The straight link between a robot arm's elbow and its wrist. Datum: the elbow's shoulder, x along the link.

- Elbow end: a spigot 68.9 mm across and 15.5 mm long, on a 78 mm shoulder at x = 0. It has six radial M3 threads at x = 8.
- Wrist end: a spigot 68.96 mm across and 15.5 mm long, from a shoulder at x = 259.75. Six radial M3 threads at x = 251.75.
- At both ends the threads are 60 degrees apart and in line with each other.
- Load: 33 N m bending at the elbow end with the arm level; allow 130 N m for when the elbow drives it against an obstacle.
- A thin wire bundle runs inside. A cable is tied along the outside, so nothing may stand proud of the surface or of the elbow's shoulder.
- Light, because the shoulder has to lift it. Ten a year, wiped with disinfectant.

Drawn 6061 tube, 75 mm across with a 3.5 mm wall, is nearly the finished part. It only needs facing to 259.75 mm, boring at the ends, drilling in a jig and anodising. It stays inside the elbow's 78 mm shoulder.

Each end is bored to 69 mm, 16 mm deep, which gives the spigots a true seat and half a millimetre of room at their tips. That leaves 3 mm of wall for the countersunk M3 heads, which lie 0.2 mm under the surface, out of the cable's way.

Strength isn't the limit. At 130 N m the bored end sees 130,000/11,700 = 11 MPa, and even three times that at the holes is nothing for 6061-T6. The worst screw takes 4 x 130/(6 x 0.069) = 1,260 N in shear, about 280 MPa, which a hardened screw stands. Under the steady 33 N m the tube bends by less than 0.25 mrad from end to end.

The model, in FreeCAD:

```python
"""Forearm tube. Z is the brief's x, along the link from the elbow's shoulder."""

import FreeCAD as App
import Part
from FreeCAD import Vector
from math import dist

CLEAR = {2: 2.4, 2.5: 2.9, 3: 3.4, 4: 4.5, 5: 5.5, 6: 6.6, 8: 9, 10: 11, 12: 12.5}
SUNK_HEAD = {3: (6.72, 2), 4: (8.96, 2.5)}  # ISO 10642: head, key
LEAD_IN = 0.5
SUNK = 0.2  # countersunk heads lie this far under the face
FOREARM = 392.25


class SMALL:
    """The three wrist joints, laid out like the large one."""
    SCREWS = 6


FORE_R = 37.5
FORE_WALL = 3.5
FORE_SEAT_R = 34.5
FORE_SEAT_L = 16
NECK_X = 75
FORE_END = 57.5


def spread(count):
    return [(k + 0.5) * 360 / count for k in range(count)]


def radial(r, angles, z):
    outward = App.Placement(Vector(r, 0, z), App.Rotation(Vector(0, 1, 0), 90))
    return [App.Placement(Vector(), App.Rotation(Vector(0, 0, 1), a)) * outward for a in angles]


def sink_d(d):
    return SUNK_HEAD[int(d)][0] + 2 * SUNK


def drill(part, spots, d, depth):
    """Countersunk holes in the part; each spot's Z points out of the work."""
    r, start = d / 2, 0.1
    hole = turned([(0, start), (sink_d(d) / 2 + start, start), (r, r - sink_d(d) / 2), (r, -depth), (0, -depth)])
    return part.cut([hole.transformed(spot.toMatrix()) for spot in spots])


def chamfered(corners):
    """A turned outline (r, z); a third figure breaks that corner by so much."""
    out = []
    for k, (r, z, *size) in enumerate(corners):
        ends = (corners[k - 1], corners[(k + 1) % len(corners)])
        out += [(r + (e[0] - r) * size[0] / dist(e[:2], (r, z)), z + (e[1] - z) * size[0] / dist(e[:2], (r, z))) for e in ends] if size else [(r, z)]
    return out


def turned(corners):
    points = [Vector(r, 0, z) for r, z in chamfered(corners)]
    section = Part.Face(Part.makePolygon(points + points[:1]))
    return section.revolve(Vector(0, 0, 0), Vector(0, 0, 1), 360)


FORE_L = FOREARM - NECK_X - FORE_END


def forearm_tube_outline():
    bore = FORE_R - FORE_WALL
    return [(FORE_SEAT_R, 0, LEAD_IN), (FORE_R, 0, LEAD_IN), (FORE_R, FORE_L, LEAD_IN), (FORE_SEAT_R, FORE_L, LEAD_IN), (FORE_SEAT_R, FORE_L - FORE_SEAT_L),
            (bore, FORE_L - FORE_SEAT_L - 1), (bore, FORE_SEAT_L + 1), (FORE_SEAT_R, FORE_SEAT_L)]


def forearm_tube_holes():
    return [spot for z in (FORE_SEAT_L / 2, FORE_L - FORE_SEAT_L / 2) for spot in radial(FORE_R, spread(SMALL.SCREWS), z)]


tube = turned(forearm_tube_outline())
tube = drill(tube, forearm_tube_holes(), CLEAR[3], 5)

result = tube
Part.show(result)
```
